When the side door of a blast cabinet is opened, grit runs off its sill. This part catches it along the stand below. Origin: front corner of the stand's left side, on the floor; x outward, y rearward, z up.

- Stand: a flat upright sheet at x 0, up to z 845
- Door opening: y 89 to 695, sill at z 900
- Shut door: outer face at x 35, lower edge at z 865
- A striker on the door swings out over this part; its lowest point is at z 782
- Separate plates close the two ends and follow this part's section. The front one occupies y 38 to 41 and carries a valve
- It may be filled to the rim with grit of 1.5 kg/l
- The operator sweeps it out by hand
- Needed: 150 a year

Grit has to be caught past the door's face and along the whole opening, without fouling the striker. One sheet with one bend does it: a floor 105 wide and a lip 42 high, in 2 mm S235, laser cut, folded, welded to the stand and powder coated.

It runs from y 41 to 737, which is 48 and 42 beyond the opening, and reaches 70 past the shut door. With its underside at z 732 the lip ends at 774, 8 below the striker.

Full, it holds 103 x 40 x 696 = 2.9 l, or 4.3 kg. Taken as a shelf held only along the stand, 42 N x 52 / 464 mm³ = 4.7 MPa, so 2 mm is ample. The stand itself is the back wall, which saves a second bend. The bend's inside radius of 2 leaves no sharp corner at the foot of the lip. The sweeping hand also passes over the lip's top edge, which would be sharp if left square as cut: both its corners are rounded to 0.5 before coating, which leaves a flat 1 wide between them and the lip at its full height.

The model, in build123d:

```python
"""Trough. Its origin lies on the stand at y 41, z 732 of the brief; outward is -x here, y points rearward and z up."""

from math import radians, sin, tan
from build123d import *

T = 2
TROUGH_W = 105
TROUGH_H = 42
TROUGH_L = 696
LIP_ROUND = 0.5  # on both corners of the lip's top edge, for the sweeping hand
UP = (0, 0, 1)


def outline(corners):
    """A face through corners (u, v), or (u, v, radius) where one is rounded."""
    if sum(a[0] * b[1] - b[0] * a[1] for a, b in zip(corners, corners[1:] + corners[:1])) < 0:
        corners = corners[::-1]
    points, turns, edges = [Vector(c[:2]) for c in corners], [], []
    for k, (p, corner) in enumerate(zip(points, corners)):
        a, b = ((q - p).normalized() for q in (points[k - 1], points[(k + 1) % len(points)]))
        r, half = corner[2] if len(corner) > 2 else 0, radians(a.get_angle(b)) / 2
        turns.append([p + a * (r / tan(half)), p + (a + b).normalized() * (r / sin(half) - r), p + b * (r / tan(half))] if r else [p])
    for turn, following in zip(turns, turns[1:] + turns[:1]):
        if len(turn) == 3:
            edges.append(Edge.make_three_point_arc(*turn))
        if (following[0] - turn[-1]).length > 1e-6:
            edges.append(Edge.make_line(turn[-1], following[0]))
    return Face(Wire(edges))


def beside(before, p, after, gap):
    """The corner of a parallel path, gap to the left."""
    a, b = ((Vector(v[:2]) - Vector(u[:2])).normalized() for u, v in ((before, p), (p, after)))
    mitre = Vector(UP).cross(a + b) * (gap / (1 + a.dot(b)))
    return p[0] + mitre.X, p[1] + mitre.Y


def folded(path, t=T):
    """The section of a bent sheet, whose metal lies left of the path; a third number is a rolled inner radius."""
    ends = [tuple(2 * u - v for u, v in zip(p[:2], q[:2])) for p, q in ((path[0], path[1]), (path[-1], path[-2]))]
    near, far = [], []
    for a, p, b in zip([ends[0], *path], path, [*path[1:], ends[1]]):
        turn = round((p[0] - a[0]) * (b[1] - p[1]) - (p[1] - a[1]) * (b[0] - p[0]), 3)
        r = p[2] if len(p) > 2 else t
        near.append((*p[:2], r + t * (turn > 0) if turn else 0))
        far.append((*beside(a, p, b, t), r + t * (turn < 0) if turn else 0))
    return outline(near + far[::-1])


def pad(face, height, plane=Plane.XY, spots=((0, 0),), mode=Mode.ADD, both=False):
    """Extrudes a sketch from a plane, once at each spot."""
    extrude([face.moved(plane.location * Pos(*spot)) for spot in spots], amount=height, both=both, mode=mode)


with BuildPart() as p:
    pad(folded([(-TROUGH_W, TROUGH_H), (-TROUGH_W, 0), (0, 0)]), -TROUGH_L, Plane.XZ)
    fillet(p.edges().filter_by(Axis.Y).group_by(Axis.Z)[-1], LIP_ROUND)

result = p.part
```
